This is the top shell of a folding pocket quadcopter, 100,000 a year, within 150 x 75 x 30 mm. From the body's centre at belly level (y to the nose, z up), it sits on four chassis towers at x ±12.5, y ±57, z 13.5, in cups 3.9 mm across and 0.8 mm deep, with 1.7 mm screws from below. It holds the arms' 6 mm upper journals at x ±24, y ±52, z 12.2 to 15.5, against 38 N sideways, and lets their wires out toward the middle. Open arms push up to 60 N on it at x ±25, y ±58, where chassis collars end at x ±22.6. Arms (top z 12.2) and propellers (top z 19.6) fold in from the sides.

It must work a switch at y -32.9, top z 17.1, travel 0.2 mm, and carry a foam pad at x 6.3, y 5, top z 18.5. It also keeps the camera's 3 mm trunnions down in the chassis's 3.2 mm slots at x ±7.5, y 58.5, z 8.5, and lets its 8 mm snout look out, from level, where the lid stops it, to 80° down. Our moulds have no slides.

Moulded ABS with 1.0 mm walls, and 1.3 mm in the raised field round the centre panel, suits a shell with this many fittings. Every opening for arms, blades and camera runs down to the lower edge, so the core forms it without slides. The side openings arch to z 21, which clears the propellers' hubs by 1.4 mm.

The journal sockets are 6.2 mm bores in bosses 8.8 mm across, with a gap for the wires. A rib runs from each socket to its screw boss and backs it against the 38 N. A second rib ties the edge at x 25 to the socket and bears on the chassis collar, so the thin skirt doesn't take the 60 N alone.

The button is part of the lid: a 10 mm disc on a 3.7 mm neck, freed by a 1.1 mm slot. Its plunger hangs 0.3 mm above the switch, 10.5 mm from the neck's root, near the tongue's free end, where it gives most easily. A hollow post carries the foam pad, and two ribs hold the camera's trunnions down.

CAD program (CadQuery, mm):

```python
"""Lid."""

import math
import cadquery as cq

DRAFT, RIB_DRAFT = 1, 0.5  # walls; ribs and bores
WALL, RIB, FRAME = 1.0, 0.9, 1.2  # shells; their ribs; floors and ribs of the pieces that carry load
PLAY = 0.1  # a side, between mouldings
LEAD_IN = 0.3
BODY_L, BODY_W, END_R, CORNER_R = 133, 66, 43, 14  # outline at the belly's level
LEAN, SHOULDER_R, SKIRT_Z = 2.5, 2.5, 1.5
BAND_Z, FIELD_Z, PANEL_Z = 25.7, 26.3, 26.0  # crowns of outer band, raised field and centre panel
CROWN_R, DROOP = 155, 8.3  # radius across; fall from the middle to each end
FIELD_EDGE = [(0, 54), (10, 52.4), (18, 47.8), (23.3, 40), (25, 30), (25, 8), (25, -15), (25.6, -23.5), (28, -29), (32, -33), (38, -36.5)]
FIELD_SLOPE = 1.6  # width of the field's edge
PANEL_EDGE = [(0, 16.6), (7.4, 14.8), (11.3, 10.6), (12.4, 2), (12.3, -10), (12.7, -20), (15, -29.2), (19, -36.4), (24.4, -42.2), (30, -47), (38, -53)]
SKIRT_X = 25  # the skirts end here, and stop the open arms
STOP_CORE, STOP_CORE_D, STOP_CORE_Z = (23.8, 56.6), 1, 17.3  # cores the rib behind each stop
ARCH = [(14, 21, 60), (31, 20.7, 40), (46, 19.6, 1.5)]  # y, z and radius: side opening that a blade swings through as it lies along its arm
POCKET_RIB = [(32.4, 47.5), (27.4, 43.2), (19.5, 43.2), (15.5, 40.5)]  # closes the blade pocket round the pivot
BUTTON_Y, BUTTON_D, BUTTON_SLOT, NECK_W, NECK_L = -29.6, 10, 1.1, 3.7, 7.2
PLUNGER_D, PLUNGER_GAP, SWITCH_Y = 2.2, 0.3, BUTTON_Y - 3.3  # at the tongue's far end, where it is softest
LID_SCREW_X = 12.5
LID_SCREW_Y = 57
TOWER_Z = 13.5
BOSS_D = 3.6
PILOT_D = 1.35
PIVOT_X, PIVOT_Y = 24, 52
SEAM_Z = 7.2
ARM_Z1 = 12.2
BOARD_T = 0.8
HUB_R = 5
JOURNAL_D = 6
EAR_Z = 3
LEAD_OUT = 3
LEAD_ANGLE = 230
COLLAR_X = 22.6
BOARD_Z = 13.8
SWITCH_H = 2.5
BARO_AT = (6.3, 5)
BARO_POST = 5.2
BARO_GAP = 3.9
CAMERA_Y = 58.5
CAMERA_Z = 8.5
BARREL_W = 11.6
SNOUT_D = 8
TRUNNION_D = 3
ORING_GAP = 0.85


def tan(degrees):
    return math.tan(math.radians(degrees))


def both_sides(points):
    """The right half of a line, from the middle outward, with its mirror image before it."""
    return [(-p[0], *p[1:]) for p in reversed(points) if p[0]] + list(points)


def block(x0, x1, y0, y1, z0, z1, draft=RIB_DRAFT):
    """A rib or pocket that narrows from z0 toward z1."""
    high = abs(z1 - z0)
    if draft < 0:
        grow = high * tan(-draft)
        return block(x0 - grow, x1 + grow, y0 - grow, y1 + grow, z1, z0, -draft)
    foot = cq.Plane(origin=((x0 + x1) / 2, (y0 + y1) / 2, z0), xDir=(1, 0, 0), normal=(0, 0, z1 - z0))
    return cq.Workplane(foot).rect(x1 - x0, y1 - y0).extrude(high, taper=draft)


def post(x, y, z0, z1, d, draft=RIB_DRAFT):
    """A boss or cored hole that is d across at z0 and narrows toward z1."""
    high = abs(z1 - z0)
    cone = cq.Solid.makeCone(d / 2, d / 2 - high * tan(draft), high, cq.Vector(x, y, z0), cq.Vector(0, 0, z1 - z0))
    return cq.Workplane(obj=cone)


def mouth(x, y, z, d, size=LEAD_IN):
    """The lead-in of a bore that is d across and runs up from z."""
    return post(x, y, z - 0.1, z + size + 0.1, d + 2 * size + 0.2, 45)


def rib(line, thick, z0, z1):
    """A rib along a line of points, thick at z0 and wider toward z1."""
    line = [cq.Vector(x, y, 0) for x, y in line]
    ways = [(b - a).normalized() for a, b in zip(line, line[1:])]
    normals = [way.cross(cq.Vector(0, 0, 1)) for way in ways]
    across = [(a + b) * (1 / (1 + a.dot(b))) for a, b in zip(normals[:1] + normals, normals + normals[-1:])]

    def section(z, grow):
        middle = [line[0] - ways[0] * grow, *line[1:-1], line[-1] + ways[-1] * grow]
        left, right = ([p + n * (s * (thick / 2 + grow)) + cq.Vector(0, 0, z) for p, n in zip(middle, across)] for s in (1, -1))
        return cq.Wire.makePolygon(left + right[::-1], close=True)

    return cq.Workplane(obj=cq.Solid.makeLoft([section(z0, 0), section(z1, (z1 - z0) * tan(RIB_DRAFT))], True))


def four(shape):
    """A feature of the front right corner, in all four corners."""
    return shape.mirror("YZ", union=True).mirror("XZ", union=True)


def crown_z(x, y, top):
    return top - CROWN_R + math.sqrt((CROWN_R - DROOP * abs(2 * y / BODY_L) ** 3.5) ** 2 - x * x)


def body_plan(inset=0):
    x, end = BODY_W / 2 - inset, BODY_L / 2 - inset
    y = BODY_L / 2 - END_R + math.sqrt((END_R - inset) ** 2 - x ** 2)
    plan = (
        cq.Workplane()
        .moveTo(x, y)
        .threePointArc((0, end), (-x, y))
        .lineTo(-x, -y)
        .threePointArc((0, -end), (x, -y))
        .close()
        .val()
    )
    return plan.fillet2D(CORNER_R - inset, plan.Vertices())


def dome(top):
    """All that lies under the lid's crown."""
    axis_z, ends = top - CROWN_R, BODY_L / 2 + 4
    return (
        cq.Workplane("YZ")
        .spline([(ends * k / 6, crown_z(0, ends * k / 6, top)) for k in range(-6, 7)])
        .lineTo(ends, -10)
        .lineTo(-ends, -10)
        .close()
        .revolve(40, (0, axis_z), (1, axis_z))
        .rotate((0, 0, axis_z), (0, 1, axis_z), -20)
    )


def pillow(top, inset):
    """The body's outline with leaning walls under a crown, its shoulder rounded."""
    return (
        cq.Workplane()
        .add(body_plan(inset))
        .toPending()
        .extrude(FIELD_Z + 2, taper=LEAN)
        .intersect(dome(top))
        .faces(">Z")
        .edges()
        .fillet(SHOULDER_R - inset)
    )


def field(inset=0):
    """The raised field, with its sloping edge, from the nose back over the whole tail."""
    edge, step = cq.Edge.makeSpline([cq.Vector(*p) for p in both_sides(FIELD_EDGE)]), FIELD_Z - BAND_Z

    def ring(out, height):
        line = [edge.positionAt(k / 48) + edge.tangentAt(k / 48).cross(cq.Vector(0, 0, -1)) * (out - inset) for k in range(49)]
        line = [cq.Vector(p.x, p.y, height(p.x, p.y)) for p in line]
        back = [line[-1], *(cq.Vector(p.x, -BODY_L, p.z) for p in (line[-1], line[0])), line[0]]
        return cq.Wire.assembleEdges([
            cq.Edge.makeSpline(line, parameters=[float(k) for k in range(49)]),
            *(cq.Edge.makeLine(a, b) for a, b in zip(back, back[1:])),
        ])

    rings = [
        ring(FIELD_SLOPE + 0.5, lambda x, y: -2),
        ring(FIELD_SLOPE, lambda x, y: crown_z(x, y, BAND_Z - step / 2 - inset / 2)),
        ring(-FIELD_SLOPE, lambda x, y: crown_z(x, y, FIELD_Z + step / 2 - inset / 2)),
        ring(-FIELD_SLOPE - 0.5, lambda x, y: 2 * FIELD_Z),
    ]
    return cq.Workplane(obj=cq.Solid.makeLoft(rings, True))


def panel():
    """The shallow centre panel, which flares out over the tail."""
    side = PANEL_EDGE[-1][0]
    return (
        cq.Workplane(origin=(0, 0, -1))
        .spline(both_sides(PANEL_EDGE))
        .lineTo(side, -BODY_L)
        .lineTo(-side, -BODY_L)
        .close()
        .extrude(2 * FIELD_Z)
    )


def lid_skin():
    return (
        pillow(FIELD_Z, 0)
        .intersect(field())
        .cut(panel().cut(pillow(PANEL_Z, PLAY / 2)))
        .union(pillow(BAND_Z, PLAY))
    )


def lid_room():
    return (
        pillow(PANEL_Z - WALL, WALL + PLAY / 2)
        .intersect(field(2))
        .union(pillow(BAND_Z - WALL, WALL + PLAY))
    )


def lid_openings():
    """Where arms, folded blades and camera pass through the lid's wall; all open downward."""
    roof, side = ARM_Z1 + 3 * PLAY, SKIRT_X - SEAM_Z * tan(DRAFT)
    arms = block(side, BODY_W, -BODY_L, BODY_L, 0, roof, DRAFT)
    corners = [(cq.Vector(SKIRT_X + 2, y, z), radius) for y, z, radius in both_sides([*ARCH, (ARCH[-1][0] + 0.3, roof - 1, 0)])]
    outline = cq.Wire.makePolygon([point for point, _ in corners], close=True)
    for point, radius in corners:
        if radius:
            outline = outline.fillet2D(radius, [min(outline.Vertices(), key=lambda v: (v.Center() - point).Length)])
    arch = cq.Workplane("YZ").add(outline).toPending().extrude(BODY_W - SKIRT_X - 4)
    camera = block(-BARREL_W / 2 - 0.5, BARREL_W / 2 + 0.5, CAMERA_Y + 4, BODY_L, 0, CAMERA_Z + SNOUT_D / 2, DRAFT)
    hubs = four(post(PIVOT_X, PIVOT_Y, 0, roof, 2 * HUB_R + 0.6))
    return arms.union(arch).mirror("YZ", union=True).union(camera).union(hubs)


def button_slot():
    foot, high = (0, BUTTON_Y, BAND_Z - 4), FIELD_Z - BAND_Z + 4

    def button(more):
        neck = (
            cq.Workplane(origin=foot)
            .rect(NECK_W + 2 * more, NECK_L + BUTTON_SLOT - more, centered=(True, False))
            .extrude(high)
        )
        return cq.Workplane(origin=foot).circle(BUTTON_D / 2 + more).extrude(high).union(neck)

    return button(BUTTON_SLOT).cut(button(0))


SADDLE_X = BARREL_W / 2 + ORING_GAP
BOARD_TOP = BOARD_Z + BOARD_T
SWITCH_TOP = BOARD_TOP + SWITCH_H


def stop_rib():
    """Backs the open stop: it ties the skirt's end to the pivot's socket, and bears on the end of the chassis's collar."""
    face, foot = COLLAR_X + PLAY, EAR_Z + 2 * PLAY
    return (
        block(face, SKIRT_X + WALL, PIVOT_Y + JOURNAL_D / 2 + WALL / 2, BODY_L / 2, foot, FIELD_Z, -RIB_DRAFT)
        .faces("<Z")
        .edges("<X")
        .chamfer(LEAD_IN)
        .cut(lid_openings())
    )


def lid_fittings():
    """Bosses, pivot sockets, ribs, the button's plunger and the post of the barometer's pad, which hang from the crown."""
    roof = ARM_Z1 + 2 * PLAY
    lead_out = (  # way out for the leads
        block(0, HUB_R + 1, -LEAD_OUT / 2, LEAD_OUT / 2, roof - 1, FIELD_Z)
        .rotate((0, 0, 0), (0, 0, 1), LEAD_ANGLE)
        .translate((PIVOT_X, PIVOT_Y, 0))
    )
    corner = (
        post(PIVOT_X, PIVOT_Y, roof, FIELD_Z, JOURNAL_D + 2.8, -RIB_DRAFT)
        .cut(post(PIVOT_X, PIVOT_Y, roof, FIELD_Z, JOURNAL_D + 2 * PLAY, 0.5))
        .cut(mouth(PIVOT_X, PIVOT_Y, roof, JOURNAL_D + 2 * PLAY))
        .cut(lead_out)
        .union(rib([(PIVOT_X - JOURNAL_D / 2 - 0.7, PIVOT_Y), (LID_SCREW_X + 1, LID_SCREW_Y - 0.6)], RIB, TOWER_Z + 1.1, FIELD_Z))  # backs the socket against the lift
        .union(rib(POCKET_RIB, RIB, roof + 0.3, FIELD_Z))
        .union(stop_rib())
        .cut(post(*STOP_CORE, roof, STOP_CORE_Z, STOP_CORE_D))
        .union(post(LID_SCREW_X, LID_SCREW_Y, TOWER_Z, FIELD_Z, BOSS_D, -RIB_DRAFT))
        .cut(post(LID_SCREW_X, LID_SCREW_Y, TOWER_Z, TOWER_Z + 5.4, PILOT_D))
    )
    keeper = block(SADDLE_X + 0.3, SADDLE_X + 0.3 + FRAME, CAMERA_Y - 1.2, CAMERA_Y + 1.2, CAMERA_Z + TRUNNION_D / 2 + 2 * PLAY, FIELD_Z, -RIB_DRAFT)
    baro = (
        post(*BARO_AT, BOARD_TOP + BARO_GAP, FIELD_Z, BARO_POST, -RIB_DRAFT)
        .cut(post(*BARO_AT, BOARD_TOP, FIELD_Z + 1, BARO_POST - 2 * RIB + 0.1))
    )
    return (
        four(corner)
        .union(keeper)
        .union(keeper.mirror("YZ"))
        .union(post(0, SWITCH_Y, SWITCH_TOP + PLUNGER_GAP, FIELD_Z, PLUNGER_D, -RIB_DRAFT))
        .union(baro)
        .union(block(-WALL / 2, WALL / 2, SWITCH_Y, BUTTON_Y + 3, BAND_Z - 3.5, FIELD_Z, -RIB_DRAFT))  # stiffens the button
        .intersect(lid_middle())
    )


def lid_middle():
    """Half way through the lid's wall."""
    return pillow(BAND_Z - WALL / 3, WALL / 2)


result = (
    lid_skin()
    .cut(cq.Workplane().box(2 * BODY_W, 2 * BODY_L, 2 * SKIRT_Z))
    .cut(lid_room())
    .cut(lid_openings())
    .union(lid_fittings())
    .cut(button_slot())
)
```
